- Keeps gear grease from creeping into the gap between a hollow motor shaft and the tube inside it.
- Datum: the flat floor of a recess in the output flange, z = 0, on the common axis. The recess is open to 78 mm diameter.
- The tube, 21.96 mm outside, stands in the flange and turns with it. Its hole is chamfered 0.5 mm at the recess floor, so the flat begins at 23 mm diameter.
- The motor shaft's nose ends at z = 1.35. It is 33 mm outside and 23 in its bore. Only a land from 23 to 25 mm diameter reaches that height; the rest lies 0.4 mm further back.
- The shaft runs at up to 2000 rpm against the flange.
- Grease lies outside the nose; there is no pressure.
- Need: 4,000 a year, two in each robot.

There is no pressure to hold, only creeping grease, so a lip seal would be more than the job needs. Felt soaks up the grease and stands light rubbing.

The ring is 1.5 mm thick in a gap of 1.35, so the land presses into it by 0.15. Behind the land the gap is 1.75 mm, and the felt doesn't touch there. Rubbing is thus limited to a track 1 mm wide, at 12 mm x 209 rad/s = 2.5 m/s.

The bore is 21.5 mm, just under the tube's diameter, so no gap opens along the tube. Outside it measures 37 mm, 2 mm beyond the nose all round, which also gives about 660 mm² of flat floor for the glue that holds it to the flange. It is die cut from sheet.

CAD program (build123d, mm):

```python
"""Large felt ring."""

import math
from dataclasses import dataclass
from functools import cache
from build123d import *

SLIP = 0.04  # off the diameter of a pilot or a slip seat
LEAD_IN = 0.5
HEX_HEAD = {3: (5.5, 2, 6.4, 0.5), 4: (7, 2.8, 8.2, 0.8), 6: (10, 4, 11.6, 1.6)}  # flats, height, washer, its thickness
SEAM_SCREWS = 10
SEAM_PHASE = 18  # first screw from the alignment screw
SEAM_ODD = 5  # the last screw is out of step, so that a connection goes together in one position only
SEAM_ANGLES = [SEAM_PHASE + k * 360 / SEAM_SCREWS - SEAM_ODD * (k == SEAM_SCREWS - 1) for k in range(SEAM_SCREWS)]
SPIGOT_PLAY = 0.1
MOUTH, MOUTH_ANGLE = 0.6, 30  # the bore's lead-in for the spigot's O-ring
KEYHOLE_PLAY = 0.4
FLAT_RING_T = 1.2
SLIDE_RING_T = 1


@dataclass(frozen=True)
class Seam:
    """A keyhole connection. z = 0 is the mating face, +z the keyholed side, +x the alignment screw."""

    name: str
    radius: float
    band: float
    plate: float
    screw: int
    screw_length: int
    bolt_r: float
    pilot_r: float
    dish_r: float
    twist: float
    align_length: int

    plate_r = property(lambda s: s.radius - FLAT_RING_T - SLIDE_RING_T)
    spigot_r = property(lambda s: s.pilot_r - SPIGOT_PLAY / 2)
    mouth_r = property(lambda s: s.pilot_r + MOUTH * tan(MOUTH_ANGLE))
    keyhole_d = property(lambda s: HEX_HEAD[s.screw][2] + KEYHOLE_PLAY)
    engaged = property(lambda s: s.screw_length - s.plate - HEX_HEAD[s.screw][3])
    screws = property(lambda s: [Rot(0, 0, angle) * Pos(s.bolt_r, 0) for angle in SEAM_ANGLES])
    eyes = property(lambda s: [Rot(0, 0, s.twist) * spot for spot in s.screws])


LARGE_SEAM = Seam("Large", radius=75, band=13.5, plate=5.5, screw=6, screw_length=16, bolt_r=65.5, pilot_r=59, dish_r=56, twist=10, align_length=20)
BEARING_W = 7
BEARING_H = 6
TOOTH_START = 2.5  # flexspline and wave generator behind the gear's output face
GEAR_SCREWS, FLANGE_SCREWS = 12, 16
CLIP_PLAY = 0.1  # on the width of a DIN 471 groove
RETAINER_T = 0.8
BEARING_LIP, BEARING_LIP_T = 1.8, 2  # the shoulder behind the motor's front bearing
SHAFT_SEAL_W = 5
SEAL_RELIEF = 0.1
AXLE_WALL = 1.5
AXLE_STOP = 1.5
FELT_T = 1.5
FELT_GAP = 1.35
HUB_LENGTH = 17  # the bulkhead's hub, which reaches into the flexspline
CARRIER_T = 6
BRAKE_SEAT = 6.5
FRICTION_T = 1.5
BRAKE_RING_T = 2
LINING_T = 0.5
GLUE_LINE = 0.05
SHIM_T = 0.5
LOBE_PLAY = 0.6
SLEEVE_GAP = 1.1  # the least room between the lobes' tips and the sleeve round the motor's leads
BRAKE_SPRING_H = 1.2
SHAFT_END = 19.4
LOWER_POST, HEAT_PLATE_T, BOARD_T = 12, 2.5, 1.6
PAD_GAP = 0.8
DECK_DOWEL_ANGLES = (100, 322)
READER_T = 1
READER_GAP = 0.6
LINE_PITCH = 0.08  # what the optical reader is made for: each disc has as many lines as its track takes
RING_W = 6.5
RING_T = 6
RING_SHOULDER = 0.5
PIN_D = 5
BRAKE_PLUG_ANGLE = 162
THERMISTOR_ANGLE = 198
MOTOR_ANGLE = 240
DATA_D = 2.4
TERMINAL_H = 10
TERMINAL_PITCH = 7.5
LUG_L = 11
LUG_BARREL_D = 3.6
LUG_Z = TERMINAL_H + LUG_BARREL_D / 2  # the wire over the board
STRAP_EYE = 9
DOCK_LUGS = (((4.5, -2.5), -26), ((10, 0.8), -4))  # mouth and heading of the red and the black lug, from the tie: red is too short for black's pillar
DOCK_DATA_TURN, DATA_BEND, PHASE_SPLAY = 30, 8, 10


@dataclass(frozen=True)
class Plug:
    """A keyed, locking wire-to-board connector, to its series' sizes. The row of pins lies along y."""

    name: str
    series: str
    ways: int
    pitch: float
    amps: int
    header: tuple
    mated: float
    hole: float
    latch: float = 0  # how far it stands out; without one the plug snaps in by its ribs


THERMISTOR_PLUG = Plug("Thermistor", "JST ZH", ways=2, pitch=1.5, amps=1, header=(3.5, 4.5, 4.5), mated=5.6, hole=0.7)
BRAKE_PLUG = Plug("Brake", "JST PH", ways=2, pitch=2, amps=2, header=(4.5, 5.9, 6), mated=8, hole=0.8)
MOTOR_PLUG = Plug("Small motor", "Molex Nano-Fit", ways=3, pitch=2.5, amps=8, header=(3.5, 8.4, 9.8), mated=15.6, hole=1.2, latch=2.9)


@dataclass(frozen=True)
class Bus:
    """A gauge of the 48 V harness: red and black wire and the data cable, bunched. Its two lugs (6 wide) and its data plug (6.4 over the corners)
    are staggered, and pass the narrowest axle's bushes (8) one behind the other."""

    name: str
    wire_d: float
    amps: int
    bend: float

    lay_r = property(lambda b: (max(b.wire_d, DATA_D) + 0.1) / math.sqrt(3))  # from the bunch's middle to each wire's
    bunch_r = property(lambda b: b.lay_r + max(b.wire_d, DATA_D) / 2)
    level = property(lambda b: LUG_Z + b.lay_r / 2)  # the bunch in its tie, over the board


ARM_BUS = Bus("Large bus", wire_d=2.8, amps=30, bend=11)


@dataclass(frozen=True)
class Dock:
    """Where a harness ends on a board: its tie takes pull and twist, and behind it the wires fan out to two pillars and a socket.
    The two ends of a harness are of opposite hand."""

    bus: Bus
    place: Location  # on the board under the tie, +x toward the lugs
    hand: int

    post = property(lambda d: d.place * Pos(0, -d.hand * STRAP_EYE))
    tie = property(lambda d: d.post * Location((0, 0, TERMINAL_H), 90 * d.hand))
    terminals = property(lambda d: [d.place * Location((x, d.hand * y), d.hand * turn) * Pos(LUG_L, 0) for (x, y), turn in DOCK_LUGS])
    data_turn = property(lambda d: d.place * Location((0, d.hand * (d.bus.lay_r * cos(30) + DATA_BEND)), d.hand * DOCK_DATA_TURN) * Pos(0, -d.hand * DATA_BEND))
    socket = property(lambda d: d.data_turn * Pos(DATA_BEND, 0))


LID_FLOOR = 2
LID_GAP = 0.8


def tan(angle):
    return math.tan(math.radians(angle))


def cos(angle):
    return math.cos(math.radians(angle))


def polar(r, angle, z=0):
    return Vector(r * cos(angle), r * cos(angle - 90), z)


@dataclass(frozen=True)
class Module:
    """A joint module. z = 0 is its output face, +z the lid, +x the side port."""

    seam: Seam
    port_z: float
    port_x: float
    crotch: float
    rim: float  # the lid's seat above the port's axis
    slope: float
    lid_h: float
    lid_tilt: float
    lid_edge: float
    lid_crown: float
    post_r: float
    post_angles: tuple
    lid_wall: float
    lid_screw: int
    wall: float
    seal_w: float
    web: float
    gear_size: int
    pitch_r: float
    ring_r: float
    ring_w: float
    race_r: float
    roller: float
    race_w: float
    hat_t: float
    gear_r: float
    cam_w: float
    gear_screw: int
    gear_bolt_r: float
    gear_screw_length: int
    flange_bolt_r: float
    flange_screw_length: int
    bulkhead: float
    stator_r: float
    air_r: float
    stack: float
    end_turn: float
    journal_r: float
    key: tuple  # width, length, depth in the shaft
    clip_t: float
    clip_w: float
    clip_groove: float
    waves: int
    preload: int  # N on the motor's bearings
    brake_springs: int  # nested
    brake_load: int  # N, of each
    brake_strip: float
    axle_r: float
    axle_seat: float
    pole_pairs: int  # of the code ring's master track; its second track has one less
    pole_w: float
    carrier_angles: tuple
    pin_r: float
    deck_r: float
    port_bus: Bus
    axle_bus: Bus
    port_run: tuple  # heading of the harness from its riser to its dock, and that dock's hand
    axle_run: float
    pad_span: tuple  # the sector in which the bridges lie
    pad_screws: tuple  # radius and angle of each
    lead_pitch: float
    lead_d: float
    amps: int
    rated: int
    peak: int
    speed: int

    name = property(lambda m: m.seam.name)
    radius = property(lambda m: m.seam.radius)
    chamber_r = property(lambda m: m.radius - m.wall)
    seal_r = property(lambda m: m.gear_r + 0.5)
    gear_z = property(lambda m: m.seam.band + m.seal_w + 1)
    gear_length = property(lambda m: m.ring_w + m.race_w + m.hat_t)
    gear_back = property(lambda m: m.gear_z + m.gear_length)
    gear_grip = property(lambda m: m.race_w + m.hat_t - 0.5)
    gear_pilot_r = property(lambda m: m.pitch_r + 0.5)
    gear_holes = property(lambda m: PolarLocations(m.gear_bolt_r, GEAR_SCREWS, 180 / GEAR_SCREWS))
    flange_holes = property(lambda m: PolarLocations(m.flange_bolt_r, FLANGE_SCREWS, 180 / FLANGE_SCREWS))
    motor_z = property(lambda m: m.gear_back + m.bulkhead)
    stack_z = property(lambda m: m.motor_z + 1 + m.end_turn)
    carrier_z = property(lambda m: m.stack_z + m.stack + m.end_turn + 1)
    carrier_bolt_r = property(lambda m: (m.stator_r + m.chamber_r) / 2 - 0.25)
    bearing_r = property(lambda m: m.journal_r + BEARING_H)
    bearing_z = property(lambda m: m.motor_z - BEARING_LIP_T - BEARING_W)
    retainer_z = property(lambda m: m.bearing_z - RETAINER_T - CLIP_PLAY)  # where the grooves begin
    lip_r = property(lambda m: m.bearing_r - BEARING_LIP)
    hub_z = property(lambda m: m.motor_z - HUB_LENGTH)
    shaft_seal_r = property(lambda m: m.bearing_r + 1.5)
    shaft_seal_z = property(lambda m: m.hub_z + LEAD_IN + SHAFT_SEAL_W)
    seal_land_r = property(lambda m: m.journal_r - SEAL_RELIEF / 2)
    ball_circle_r = property(lambda m: m.journal_r + BEARING_H / 2)
    hub_r = property(lambda m: m.bearing_r + 4)
    seat_r = property(lambda m: m.journal_r - 1)  # wave generator, brake ring and encoder disc
    recess_z = property(lambda m: m.gear_z - 0.4 * m.web)  # in the output flange, for the motor shaft's nose
    nose_z = property(lambda m: m.recess_z + FELT_GAP)
    felt_bore_r = property(lambda m: m.axle_r - 0.25)
    felt_r = property(lambda m: m.seat_r + 2)
    rotor_seat_r = property(lambda m: m.journal_r + 1.75)
    cam_z = property(lambda m: m.gear_z + TOOTH_START)
    shaft_end = property(lambda m: m.carrier_z + SHAFT_END)
    brake_z = property(lambda m: m.carrier_z + BRAKE_SEAT + FRICTION_T + GLUE_LINE + LINING_T)
    brake_spring_z = property(lambda m: m.brake_z + BRAKE_RING_T + LINING_T + GLUE_LINE + FRICTION_T)
    shim_z = property(lambda m: m.brake_spring_z + BRAKE_SPRING_H + (m.brake_springs - 1) * m.brake_strip)
    brake_clip_z = property(lambda m: m.shim_z + SHIM_T)
    dowels = property(lambda m: [polar(m.post_r, angle) for angle in DECK_DOWEL_ANGLES])
    plate_z = property(lambda m: m.carrier_z + CARRIER_T + LOWER_POST)
    window_r = property(lambda m: m.journal_r + 7.5)  # in the heat plate, round the code disc
    posts = property(lambda m: [polar(m.post_r, angle) for angle in m.post_angles])
    board_screws = property(lambda m: [polar(*spot) for spot in m.pad_screws])
    board_z = property(lambda m: m.plate_z + HEAT_PLATE_T + PAD_GAP)
    board_top = property(lambda m: m.board_z + BOARD_T)
    axle_z = property(lambda m: m.recess_z - m.axle_seat)
    axle_bore_r = property(lambda m: m.axle_r - AXLE_WALL)
    boss_z = property(lambda m: m.axle_z - AXLE_STOP)
    code_ring_z = property(lambda m: m.board_top + READER_T + READER_GAP)
    ring_bore_r = property(lambda m: m.axle_r - RING_SHOULDER)
    ring_seat_r = property(lambda m: m.ring_bore_r - SLIP / 2)
    axle_length = property(lambda m: round(m.code_ring_z + RING_T - m.axle_z, 1))
    optical_r = property(lambda m: m.journal_r + 4.5)
    lines = property(lambda m: round(2 * math.pi * m.optical_r / LINE_PITCH))
    magnetic_r = property(lambda m: m.pole_pairs * m.pole_w / math.pi)
    chord_x = property(lambda m: m.stator_r + 2)  # carrier, plate and board are cut back to here for the wires
    riser_x = property(lambda m: (m.chord_x + m.chamber_r) / 2)
    port_dock = property(lambda m: Dock(m.port_bus, Location((m.riser_x, 0), m.port_run[0]) * Pos(m.port_bus.bend, 0), m.port_run[1]))
    axle_dock = property(lambda m: Dock(m.axle_bus, Rot(0, 0, m.axle_run) * Pos(m.axle_r + RING_W + 2, 0), -1))
    lobe_r = property(lambda m: m.pin_r - PIN_D / 2 - LOBE_PLAY)
    lead_r = property(lambda m: max(m.stator_r - 4.5 - m.lead_pitch / 2, m.lobe_r + SLEEVE_GAP + m.lead_slot[1] / 2))
    lead_bend = property(lambda m: 3.25 * m.lead_d)
    plugged = property(lambda m: m.amps <= MOTOR_PLUG.amps)  # the larger motors' leads end in lugs
    motor_socket = property(lambda m: Rot(0, 0, MOTOR_ANGLE) * Pos(m.lead_r - 2 * m.lead_bend, 0))
    phase_terminals = property(lambda m: [] if m.plugged else [Rot(0, 0, MOTOR_ANGLE) * Location((m.lead_r - m.lead_bend - LUG_L, k * TERMINAL_PITCH), 180 - k * PHASE_SPLAY) for k in (-1, 0, 1)])
    rim_plug_r = property(lambda m: m.deck_r - 9)
    rim_sockets = property(lambda m: [(plug, Rot(0, 0, angle) * Pos(m.rim_plug_r, 0)) for plug, angle in ((BRAKE_PLUG, BRAKE_PLUG_ANGLE), (THERMISTOR_PLUG, THERMISTOR_ANGLE))])
    lead_slot = property(lambda m: (4 * m.lead_pitch + 1, max(m.lead_pitch + 2.5, 7)))  # the motor's plug or lugs pass through
    lid_z = property(lambda m: m.port_z + m.rim + LID_GAP / cos(m.slope))

    def post_length(self, angle):
        """The standoff between board and lid, in whole millimetres."""
        floor = self.lid_z + self.lid_h - self.lid_crown - 3.5 + polar(self.post_r, angle).X * tan(self.lid_tilt)
        return round(floor - LID_FLOOR - self.board_top)


LARGE = Module(
    LARGE_SEAM, port_z=94, port_x=82, crotch=5, rim=54, slope=18,
    lid_h=31, lid_tilt=5, lid_edge=11, lid_crown=3, post_r=63, post_angles=(30, 90, 150, 210, 270, 330), lid_wall=3, lid_screw=8,
    wall=4.5, seal_w=6, web=7,
    gear_size=32, pitch_r=40.5, ring_r=55, ring_w=15, race_r=54, roller=5, race_w=24, hat_t=3, gear_r=70, cam_w=13,
    gear_screw=5, gear_bolt_r=65, gear_screw_length=35, flange_bolt_r=50, flange_screw_length=16,
    bulkhead=6, stator_r=60, air_r=38, stack=34, end_turn=5.5, journal_r=17.5, key=(4, 10, 2.5), axle_r=11, axle_seat=15, pole_pairs=32, pole_w=1.5,
    clip_t=1.5, clip_w=3.7, clip_groove=0.85, waves=4, preload=130, brake_springs=3, brake_load=100, brake_strip=0.4,
    carrier_angles=(60, 135, 225, 300), pin_r=44, deck_r=68.5, port_bus=ARM_BUS, axle_bus=ARM_BUS, port_run=(190, 1), axle_run=35,
    pad_span=(193, 287), pad_screws=((31, 193), (53, 218), (53, 262), (31, 287)), lead_pitch=5.08, lead_d=2.8,
    amps=30, rated=260, peak=330, speed=120)


@cache
def make_ring(bore_r, outer_r, height):
    """A plain ring: washers, bands, tubes, and the room of a coil spring."""
    with BuildPart() as ring:
        with BuildSketch():
            Circle(outer_r)
            Circle(bore_r, mode=Mode.SUBTRACT)
        extrude(amount=height)
    return ring.part


m = LARGE

result = make_ring(m.felt_bore_r, m.felt_r, FELT_T)
```
